Design the housing for a tunnel robot's electronics. It is wired on the bench, closed, and slid into the robot as one unit. Sizes in mm from the middle of its underside; y points aft.

- Inside, on M3 screws: four drivers, 36 × 72 × 22, at x ±20 and ±60, y −42, screws 64 apart along y; a board 170 × 68 at y 44, with screws at x 0 and ±80, y 15 and 73; a shelf 180 wide on posts at x ±85, y −64 and −2. The contents, with their leads, reach 68 above the floor.
- Panel sockets M12 × 1.5, thread 8 long. Aft: six at z 64, x −60 to 60, and seven at z 45, x −72 to 72, all 24 apart. Front: four at z 64, x ±20 and ±60.
- Chassis: M5 from below at x ±92.5, y ±82.5.
- Room: 216 wide, 190 long, 85 high with the lid. The sockets and their plugs have space beyond this length; they stand out 44 from the front and aft walls.
- Splashes, 40 °C air; 6 W enters the floor under the board.
- 40 needed yearly.

Seventeen sockets need 8 mm of thread each, and water must stay out. A folded box would need welded corners and a nut behind every socket. I mill the box from a block of 6061 with 8 mm walls, so each socket screws straight into the metal. The solid floor also spreads the board's heat.

The outside is 200 × 180 × 76 mm, and the pocket 184 × 164 × 68 mm.

The pocket's corners have a 12 mm radius. That suits a stout cutter for the depth, and it leaves metal in each corner for an M5 thread from below and an M3 lid screw from above. Eight lid screws go round the rim.

The floor's M3 threads are blind. Their drill goes 6.5 mm down at its full diameter, and its point 0.75 mm further, so 0.75 mm stays closed and no screw opens a leak. The metal is left bare.

CAD program (FreeCAD, mm):

```python
"""Control box."""

import FreeCAD as App
import Part
from FreeCAD import Vector

Y = Vector(0, 1, 0)
Z = Vector(0, 0, 1)
PITCH = {2.5: 0.45, 3: 0.5, 4: 0.7, 5: 0.8, 6: 1, 8: 1.25, 12: 1.5, 30: 1.5}
CORE = {2.5: 2.05, 3: 2.5, 4: 3.3, 5: 4.2, 6: 5, 8: 6.8, 12: 10.5}


def grid(xs, ys, zs=(0,)):
    return [(x, y, z) for x in xs for y in ys for z in zs]


def both(size, about=0):
    return (about - size, about + size)


BOX_W = 200
BOX_L = 180
BOX_H = 76
BOX_WALL = 8
BOX_R = 12
BOX_FEET = grid(both(92.5), both(82.5))
BOX_LID_SCREWS = grid(both(93), both(83), [BOX_H]) + grid([0], both(86), [BOX_H]) + grid(both(96), [0], [BOX_H])
DRIVER_X = (-60, -20, 20, 60)
DRIVER_Y = -42
DRIVER_SCREWS = grid([0], both(32))
SHELF_POSTS = grid(both(85), (-64, -2), [BOX_WALL])
POWER_Y = 44
POWER_SCREWS = grid((-80, 0, 80), both(29))
PORT_Z = (64, 45)
REAR_PORTS = {name: (x, BOX_L / 2, z) for z, first, names in ((PORT_Z[0], -60, ("tail", "stop", "aerial", "head", "rear bogie", "battery")),
                                                             (PORT_Z[1], -72, ("motor 1", "motor 2", "pan", "front bogie", "reader", "motor 3", "motor 4"))) for name, x in zip(names, range(first, 73, 24))}
FRONT_PORTS = {name: (x, -BOX_L / 2, PORT_Z[0]) for name, x in zip(("left lamp", "ranger", "beacon", "right lamp"), DRIVER_X)}

# Tapped holes: size, at, along, depth, through
BOX_FLOOR_HOLES = [(3, [(at + x, DRIVER_Y + y, BOX_WALL) for at in DRIVER_X for x, y, _ in DRIVER_SCREWS] + SHELF_POSTS
                    + [(x, POWER_Y + y, BOX_WALL) for x, y, _ in POWER_SCREWS], -Z, 5, False)]
BOX_RIM_HOLES = [(3, BOX_LID_SCREWS, -Z, 7, False)]
BOX_FOOT_HOLES = [(5, BOX_FEET, Z, 9, False)]
BOX_PORT_HOLES = [(12, list(REAR_PORTS.values()), -Y, BOX_WALL, True), (12, list(FRONT_PORTS.values()), Y, BOX_WALL, True)]


def rounded_block(width, length, start, end, r):
    """A block centred on the Z axis, from start to end, with its upright edges rounded."""
    block = Part.makeBox(width, length, end - start, Vector(-width / 2, -length / 2, start))
    return block.makeFillet(r, [e for e in block.Edges if e.BoundBox.ZLength > 1])


def drill_depth(size, depth):
    """How deep the drill's full diameter goes."""
    return depth + 3 * PITCH[size]


def drill(*sets):
    """The cylinders to cut away for sets of tapped holes."""
    cutters = []
    for size, places, along, depth, through in (holes for group in sets for holes in group):
        for at in places:
            cutters.append(Part.makeCylinder(size / 2, depth, Vector(*at), along))
            if not through:
                cutters.append(Part.makeCylinder(CORE[size] / 2, drill_depth(size, depth), Vector(*at), along))
    return cutters


box = rounded_block(BOX_W, BOX_L, 0, BOX_H, 6)
box = box.cut(rounded_block(BOX_W - 2 * BOX_WALL, BOX_L - 2 * BOX_WALL, BOX_WALL, BOX_H, BOX_R))
box = box.cut(drill(BOX_FLOOR_HOLES, BOX_RIM_HOLES, BOX_FOOT_HOLES, BOX_PORT_HOLES))

result = box
Part.show(result)
```
